- Carries the lower end of a motion platform's leg on a universal joint. Datum: the joint's centre, with z up the leg and the yoke's pivot along y.
- Pivot: two flanged ball bearings, 12 × 28 × 8 mm, flange 30.5 × 1.5 mm, pressed in from outside. Their inner faces are at y = ±17.5 mm.
- The joint's cross is 33 mm wide between them and has 18 mm arms along x.
- The floor bracket's ears stand at x = ±48 to ±58 mm and reach 20 mm above the centre. Within its strokes the leg leans up to 37° toward one and 10° toward the other.
- The leg's end plate lies at z = 88 mm, 70 × 74 mm, with a 20 mm locating bore 3.5 mm deep. Four M5 screws on 52 × 62 mm come through it and reach 8.5 mm further.
- 2,730 N along the leg, push or pull. Indoors.
- 60 a year.

At 60 a year with steep leaning and a press fit in each ear, I mill this from solid C45.

The ears are 10 mm thick with a 36 mm gap and a 20 mm outer radius. Each is bored 27.98 mm for a press fit. A 31 mm recess starts 6 mm from the inner face, and its floor stops the bearing's flange. That leaves 108 mm² across an ear at the pivot, so half the load gives 1,365 / 108 = 13 MPa.

The neck is only 40 mm wide, so the bracket's ear passes it with 6 mm to spare at 37°. The fork's root lies at 58 mm with 7 mm corners, which leaves 30 mm of solid metal below the end plate.

The 64 × 74 × 16 mm flange is tapped M5 for 12 mm, more than the screws reach. A 20 mm pilot, 3 mm high, centres the leg, so the screws only clamp.

The part in build123d (millimetres):

```python
"""Foot yoke."""

from build123d import *

CORE = {3: 2.5, 4: 3.3, 5: 4.2, 6: 5, 8: 6.8}
LEAD_IN = 0.5
SPIGOT_PLAY = 0.04
EAR_R = 20
YOKE_W, YOKE_GAP = 56, 36
ROOT_R = 7
BEARING_OD = 28
BEARING_W = 8
EAR_BORE = BEARING_OD - 0.02  # a press fit, N7
EAR_SEAT, EAR_RECESS_D = 6, 31  # each bearing is pressed in from outside, until its flange lies in the ear's recess
FOOT_YOKE_H, FOOT_FORK = 88, 58  # from the cross to the flange's face and to the fork's root
YOKE_FLANGE_L, YOKE_FLANGE_T, YOKE_THREAD = 64, 16, 12
YOKE_PILOT_D, YOKE_PILOT_H = 20, 3
BOX_W = 74
BOX_R = 2
YOKE_SCREW_X, YOKE_SCREW_Y = 52, 62
UP = (Align.CENTER, Align.CENTER, Align.MIN)
DOWN = (Align.CENTER, Align.CENTER, Align.MAX)


def corners(length, width, x=0):
    return [(x + i * length / 2, j * width / 2) for i, j in ((-1, -1), (1, -1), (1, 1), (-1, 1))]


YOKE_SCREWS = corners(YOKE_SCREW_X, YOKE_SCREW_Y)


def sunk(diameter, depth):
    """A flat-bottomed hole, down from the current locations."""
    Cylinder(diameter / 2, depth, align=DOWN, mode=Mode.SUBTRACT)


def mouth(diameter):
    """The lead-in of a bore, down from the current locations."""
    Cone(diameter / 2, diameter / 2 + LEAD_IN, LEAD_IN, align=DOWN, mode=Mode.SUBTRACT)


def tapped(size, thread, drilled):
    sunk(size, thread)
    sunk(CORE[size], drilled)


def ear_seats(gap, *sides):
    """The recess for a bearing's flange and the lead-in of its seat, in the outer face of each of a fork's ears."""
    with Locations(*[side.offset(gap / 2 + EAR_SEAT) for side in sides]):
        Cylinder(EAR_RECESS_D / 2, BEARING_W, align=UP, mode=Mode.SUBTRACT)
        mouth(EAR_BORE)


def spigot(diameter, height):
    """A pilot with its lead-in, up from the current location."""
    radius = (diameter - SPIGOT_PLAY) / 2
    Cylinder(radius, height - LEAD_IN, align=UP)
    with Locations((0, 0, height)):
        Cone(radius, radius - LEAD_IN, LEAD_IN, align=DOWN)


def foot_yoke_side():
    """The foot yoke's ears and neck, seen along y, up to the flange."""
    under = FOOT_YOKE_H - YOKE_FLANGE_T
    with BuildSketch(Plane.XZ) as side:
        Circle(EAR_R)
        Rectangle(2 * EAR_R, under, align=(Align.CENTER, Align.MIN))
        with Locations((0, under)):
            Rectangle(YOKE_FLANGE_L - 2, YOKE_FLANGE_T / 2, align=(Align.CENTER, Align.MIN))
        fillet([v for v in side.vertices() if abs(v.Y - under) < 0.1 and abs(v.X) < EAR_R + 1], EAR_R / 2)
    return side.sketch


def yoke_flange_plan():
    with BuildSketch() as plan:
        RectangleRounded(YOKE_FLANGE_L, BOX_W, BOX_R)
    return plan.sketch


with BuildPart() as yoke:
    extrude(foot_yoke_side(), amount=YOKE_W / 2, both=True)
    with BuildSketch(Plane.XY.offset(FOOT_YOKE_H)):
        add(yoke_flange_plan())
    extrude(amount=-YOKE_FLANGE_T)
    with BuildSketch(Plane.YZ):
        RectangleRounded(YOKE_GAP, 2 * FOOT_FORK, ROOT_R)
    extrude(amount=YOKE_FLANGE_L, both=True, mode=Mode.SUBTRACT)
    with Locations(Plane.XZ):
        Hole(EAR_BORE / 2)
    ear_seats(YOKE_GAP, Plane.ZX, Plane.XZ)
    with Locations((0, 0, FOOT_YOKE_H)):
        spigot(YOKE_PILOT_D, YOKE_PILOT_H)
        with Locations(*YOKE_SCREWS):
            tapped(5, YOKE_THREAD, YOKE_FLANGE_T)

result = yoke.part
```
